This is the latch-side wall of an indoor cabinet, 1727 mm high, with cables entering through it. Measure x from the cabinet's centre line, y from mid-height and z from the building wall.

- Outer face at x 381, from z 5 to the door's seat at z 460.
- The back and both end walls, all of steel, are welded against its inner face.
- The shut door rests on its front edge. A latch tongue then reaches to x 369, just behind z 458.5, and needs at least 10 mm of overlap.
- Released, the latch still reaches x 352 and must pass out freely.
- Trade size 4 conduit fittings, 114.3 mm across, enter at (y, z) = (747, 232), (585, 232) and (−741, 108).
- Smaller holes go through at (y, z) = (419, 219), of 12 mm, and at (−502, 364), (−595, 285), (−722, 285) and (−726, 364), of 6 mm.
- The hinge pattern for M6 is repeated here: x 369, in pairs 26 mm apart about y ±307 and ±746.
- Hands and cables touch the edges.
- Quantity: 600 a year.

One sheet of 1.5 mm DC01, laser cut and bent once, gives both the wall and the face that the door shuts on. DC01 folds at a radius of one thickness and welds readily to the other panels.

The latch sets the front flange from both sides. At 28 mm wide, its edge lies at x 353. A straight edge there would overlap the latched tongue by 369 − 353 = 16 mm, but it would be too close to the released latch: the latch swings out to x 352.5 as it passes, and a welded cabinet of this height can bow by more than the 0.5 mm left. So the flange's edge has a notch 3 mm deep at the latch, from y −40 to 40, which gives 3.5 mm to pass and still 369 − 356 = 13 mm of overlap.

The wall runs the full 1727 mm, so the end walls fit between the two sides. Its conduit openings are 117.5 mm, which leaves 1.6 mm round a fitting. Eight holes of 7 mm in the flange repeat the hinge pattern. There are also one hole of 12 mm and four of 6 mm.

Cut edges and hole rims are brushed to a 0.3 mm break before powder coating, for the hands and cables that meet them.

CAD program (FreeCAD, mm):

```python
"""Right wall."""

import math

import FreeCAD as App
import Part
from FreeCAD import Vector

WIDTH, HEIGHT, FRONT = 762, 1727, 460
SHEET = 1.5  # 16 gauge, bent at a radius of one thickness
EDGE_BREAK = 0.3  # brushed onto the cut edges that hands and cables meet
FLANGE = 28
NOTCH_DEEP, NOTCH_HALF = 3, 40  # in the flange's edge, where the released latch passes
FOOT_H = 5
CONDUIT = 117.5  # knockout for trade size 4 conduit, NEMA 250
SIDE_HOLES = [(747, 232, CONDUIT), (585, 232, CONDUIT), (-741, 108, CONDUIT), (419, 219, 12),
              (-502, 364, 6), (-595, 285, 6), (-722, 285, 6), (-726, 364, 6)]  # y, z, d
HINGE_Y = (746, 307, -307, -746)
HINGE_PITCH, HINGE_BOLT_X = 26, 369


def folded(x, y):
    """The section of a bent sheet."""
    inner, outer = SHEET, 2 * SHEET
    cx, cz = x - outer, FRONT - outer  # centre of the bend

    def point(px, pz):
        return Vector(px, y, pz)

    def bend(radius, start, end):
        middle = point(cx + radius * math.cos(math.pi / 4), cz + radius * math.sin(math.pi / 4))
        return Part.Arc(start, middle, end).toShape()

    a, b = point(x, FOOT_H), point(x, cz)
    c, d = point(cx, FRONT), point(x - FLANGE, FRONT)
    e, f = point(x - FLANGE, FRONT - SHEET), point(cx, FRONT - SHEET)
    g, h = point(x - SHEET, cz), point(x - SHEET, FOOT_H)
    return Part.Face(Part.Wire([
        Part.makeLine(a, b),
        bend(outer, b, c),
        Part.makeLine(c, d),
        Part.makeLine(d, e),
        Part.makeLine(e, f),
        bend(inner, f, g),
        Part.makeLine(g, h),
        Part.makeLine(h, a),
    ]))


def sheet_rim(sheet):
    """Both edges of a folded sheet's cut outline."""
    rim = []
    for edge in sheet.Edges:
        if abs(edge.Length - SHEET) < 0.001:
            continue  # runs across the thickness
        centre = edge.CenterOfMass
        if (abs(abs(centre.y) - HEIGHT / 2) < 0.001
                or abs(centre.z - FOOT_H) < 0.001
                or centre.x < x - FLANGE + NOTCH_DEEP + 0.001):  # the flange's edge with its notch
            rim.append(edge)
    return rim


def hole_rims(sheet):
    return [edge for edge in sheet.Edges if len(edge.Vertexes) == 1]


HINGE_BOLT_Y = [y + s * HINGE_PITCH / 2 for y in HINGE_Y for s in (1, -1)]

x = WIDTH / 2
side = folded(x, -HEIGHT / 2).extrude(Vector(0, HEIGHT, 0))

holes = [Part.makeCylinder(7 / 2, 2 * FLANGE, Vector(HINGE_BOLT_X, y, FRONT - FLANGE)) for y in HINGE_BOLT_Y]
holes += [Part.makeCylinder(d / 2, 2 * FLANGE, Vector(x - FLANGE, y, z), Vector(1, 0, 0)) for y, z, d in SIDE_HOLES]
notch = Part.makeBox(2 * NOTCH_DEEP, 2 * NOTCH_HALF, 2 * FLANGE, Vector(x - FLANGE - NOTCH_DEEP, -NOTCH_HALF, FRONT - FLANGE))
side = side.cut(holes + [notch])

side = side.makeChamfer(EDGE_BREAK, sheet_rim(side) + hole_rims(side))

result = side
Part.show(result)
```
